At each end of a hand tile cutter, a support holds two guide rails above the base. Take as datum the point on its sole below where the rails enter. The rails are 13.90 mm in diameter and 40 mm apart, with their axes 51 mm up, and they end 7.5 mm outward of the datum. The base is 2 mm sheet, flat to 7.4 mm outward and ending at 17 mm. It has a hole for an M6 bolt 6 mm inward, and two holes 6.4 mm wide that span 10.6 to 18 mm inward, centred 15 mm either side of the middle; these must set the rails' direction and take the blows of a carriage that runs against the support. Breaking a tile pulls the rails up with 820 N in all. The makers need 100,000 a year, fit for damp and dust.

Sockets, walls and locating tenons in one piece, at 100,000 a year, point to an A380 die casting, powder coated. A 3 mm back wall carries the sockets, and two gussets run inward from it to a toe 17 mm from the datum. The hollow between them opens along the rails, so it draws straight out of the die.

Each socket is cast with a tapered mouth, 14.3 mm wide, that leads the rail in. Only the last 4.3 mm is bored, to 13.85 mm, for a 0.05 mm press fit.

Two 6 mm tenons under the sole stand in the base's holes with 0.2 mm of play each side. The bolt sits on a raised seat 6 mm high. The rails lift the support at the bored seats, 22.4 mm from its toe. If it tips about the toe, the bolt carries 820 x 22.4 / 11 = 1,670 N, which is light for M6.

The model, in FreeCAD:

```python
"""Support. Origin on the sole, under the mouths of the sockets; the gussets point to -x."""

from math import hypot, radians, sqrt, tan
import FreeCAD as App
import Part
from FreeCAD import Vector

SHEET = 2
BORE, RAIL_PITCH, RAIL_H = 14, 40, 51
RAIL_PLAY = 0.12
RAIL_GRIP = 0.03
WALL, DRAFT, CORE_DRAFT = 3, 1.5, 3
SUPPORT_W = 43
SUPPORT_TOE = 17
SUPPORT_BACK = 8.5
TOE_H, GUSSET_H, GUSSET_T = 5, 40, 2.5
SOCKET_D, SOCKET_L, BRIDGE_UP = 19.5, 10, 4
SEAT_W, SEAT_H, BOLT_IN = 16, 6, 6
SOCKET_DEPTH, SOCKET_STOCK, SOCKET_MOUTH, SOCKET_TAPER = 7.5, 0.3, 14.3, 4  # the wide mouth leads the rail in, and lets it bow without prying
TENON = 6
TENON_PITCH = 30
MORTISE_R = 1
BOLT_HOLE = 6.6  # ISO 273 clearance for M6
RAIL_D = BORE - RAIL_PLAY
SOCKET_BORE = RAIL_D - RAIL_GRIP
RAILS_Y = (-RAIL_PITCH / 2, RAIL_PITCH / 2)
X, Z = Vector(1, 0, 0), Vector(0, 0, 1)


def trapezoid(x0, w0, x1, w1):
    """A plan on the sole, w0 wide at x0 and w1 wide at x1."""
    points = [(x0, -w0 / 2), (x1, -w1 / 2), (x1, w1 / 2), (x0, w0 / 2), (x0, -w0 / 2)]
    return Part.Face(Part.makePolygon([Vector(x, y, 0) for x, y in points]))


def end_edges(shape):
    """The edges that lie at the +x end of a shape."""
    end = max(v.X for v in shape.Vertexes)
    return [e for e in shape.Edges if abs(e.CenterOfMass.x - end) < 0.01]


def upright_end_edges(shape):
    """The upright edges at the +x end of a shape."""
    return [e for e in end_edges(shape) if e.BoundBox.ZLength > 1]


def arc(center, radius, start, end):
    """An arc about center, between two unit vectors."""
    middle = (start + end).normalize()
    return Part.Arc(center + start * radius, center + middle * radius, center + end * radius).toShape()


def hollow_outline(x):
    """The outline of the hollow at x, which narrows towards the wall."""
    corner = 2.5
    r = corner - (x + SUPPORT_TOE) * lean
    reach = SOCKET_D / 2 - SUPPORT_TOE * lean + corner
    side_y = SUPPORT_W / 2 - GUSSET_T - corner
    low, high = GUSSET_T + corner, top - GUSSET_T - corner
    under_y = RAIL_PITCH / 2 - sqrt(reach**2 - (RAIL_H - high) ** 2)
    under_z = RAIL_H - sqrt(reach**2 - (RAIL_PITCH / 2 - side_y) ** 2)

    edges = [
        Part.makeLine(Vector(x, -side_y, low - r), Vector(x, side_y, low - r)),
        Part.makeLine(Vector(x, under_y, high + r), Vector(x, -under_y, high + r)),
    ]
    for s in (1, -1):
        out = Vector(0, s, 0)
        socket = Vector(x, s * RAIL_PITCH / 2, RAIL_H)
        a = Vector(x, s * side_y, low)
        b = Vector(x, s * side_y, under_z)
        c = Vector(x, s * under_y, high)
        from_b = (socket - b) * (1 / reach)
        from_c = (socket - c) * (1 / reach)
        edges += [
            arc(a, r, Z * -1, out),
            Part.makeLine(a + out * r, b + out * r),
            arc(b, r, out, from_b),
            arc(socket, reach - r, from_b * -1, from_c * -1),
            arc(c, r, from_c, Z),
        ]
    return Part.Wire(Part.sortEdges(edges)[0])


def round_socket(edge):
    """Whether the edge is one where the outside of a socket meets the support."""
    return (
        0.1 < edge.CenterOfMass.x < SUPPORT_BACK + 0.1
        and all(
            abs(hypot(abs(v.Y) - RAIL_PITCH / 2, v.Z - RAIL_H) + v.X * lean - SOCKET_D / 2) < 0.01
            for v in edge.Vertexes
        )
        and not isinstance(edge.Curve, Part.Line)
    )


machined = True

top, depth = RAIL_H + BRIDGE_UP, SUPPORT_TOE + SUPPORT_BACK
sockets = [Vector(0, y, RAIL_H) for y in RAILS_Y]
lean = tan(radians(CORE_DRAFT))
draft = tan(radians(DRAFT))

plan = trapezoid(-SUPPORT_TOE, SUPPORT_W, SUPPORT_BACK, SUPPORT_W - 2 * depth * draft).extrude(Z * top)
plan = plan.makeFillet(1.5, upright_end_edges(plan))

profile = [
    (-SUPPORT_TOE, 0),
    (SUPPORT_BACK, 0),
    (SUPPORT_BACK, top - SUPPORT_BACK * lean),
    (0, top),
    (0, GUSSET_H),
    (-SUPPORT_TOE, TOE_H),
    (-SUPPORT_TOE, 0),
]
side = Part.Face(Part.makePolygon([Vector(x, -SUPPORT_W, z) for x, z in profile]))
side = side.extrude(Vector(0, 2 * SUPPORT_W, 0))
back_top = Vector(SUPPORT_BACK, 0, top - SUPPORT_BACK * lean)
side = side.makeFillet(2, [e for e in side.Edges if e.CenterOfMass.distanceToPoint(back_top) < 0.01])
support = plan.common(side)

# Hollow between the gussets
hollow = Part.makeLoft(
    [hollow_outline(-SUPPORT_TOE), hollow_outline(SUPPORT_BACK - WALL)], True, True
)
support = support.cut(hollow.makeFillet(1, end_edges(hollow)))

# Bolt seat
seat_l = depth - WALL / 2
seat = trapezoid(
    -SUPPORT_TOE, SEAT_W - 2 * seat_l * lean, seat_l - SUPPORT_TOE, SEAT_W
).extrude(Z * SEAT_H)
seat = seat.makeFillet(
    1.2,
    [e for e in seat.Edges if e.CenterOfMass.z > SEAT_H - 0.01 and abs(e.CenterOfMass.y) > 1],
)
wall_x = SUPPORT_BACK - WALL
along_floor = App.BoundBox(
    1 - SUPPORT_TOE, -SEAT_W / 2, GUSSET_T + 0.1, wall_x - 1.5, SEAT_W / 2, 4
)
along_wall = App.BoundBox(
    wall_x - 0.7, -SEAT_W / 2, GUSSET_T + 0.1, wall_x + 0.1, SEAT_W / 2, SEAT_H + 0.1
)
support = support.fuse(seat).removeSplitter()
support = support.makeFillet(
    0.8,
    [
        e
        for e in support.Edges
        if along_floor.isInside(e.CenterOfMass) or along_wall.isInside(e.CenterOfMass)
    ],
)

# Rail sockets
support = support.multiFuse([
    Part.makeCone(SOCKET_D / 2, SOCKET_D / 2 - SOCKET_L * lean, SOCKET_L, p, X) for p in sockets
]).removeSplitter()
support = support.makeFillet(0.6, [e for e in support.Edges if round_socket(e)])
support = support.makeFillet(0.8, end_edges(support))

# Cored with a taper; boring leaves a short seat at the bottom
core_l = SOCKET_DEPTH - SOCKET_STOCK
for p in sockets:
    core = Part.makeCone(
        SOCKET_MOUTH / 2, SOCKET_MOUTH / 2 - core_l * tan(radians(SOCKET_TAPER)), core_l, p, X
    )
    support = support.cut(core.makeFillet(1, end_edges(core)))

# Tenons
tenon = trapezoid(
    -SUPPORT_TOE, TENON, TENON - SUPPORT_TOE, TENON - 2 * TENON * draft
).extrude(Z * -SHEET)
tenon = tenon.makeFillet(MORTISE_R, upright_end_edges(tenon))
support = support.multiFuse([
    tenon.translated(Vector(0, y, 0)) for y in (-TENON_PITCH / 2, TENON_PITCH / 2)
]).removeSplitter()

if machined:
    for p in sockets:
        support = support.cut(Part.makeCylinder(SOCKET_BORE / 2, SOCKET_DEPTH, p, X))
    support = support.cut(Part.makeCylinder(BOLT_HOLE / 2, SEAT_H, Vector(-BOLT_IN, 0, 0)))

result = support
Part.show(result)
```
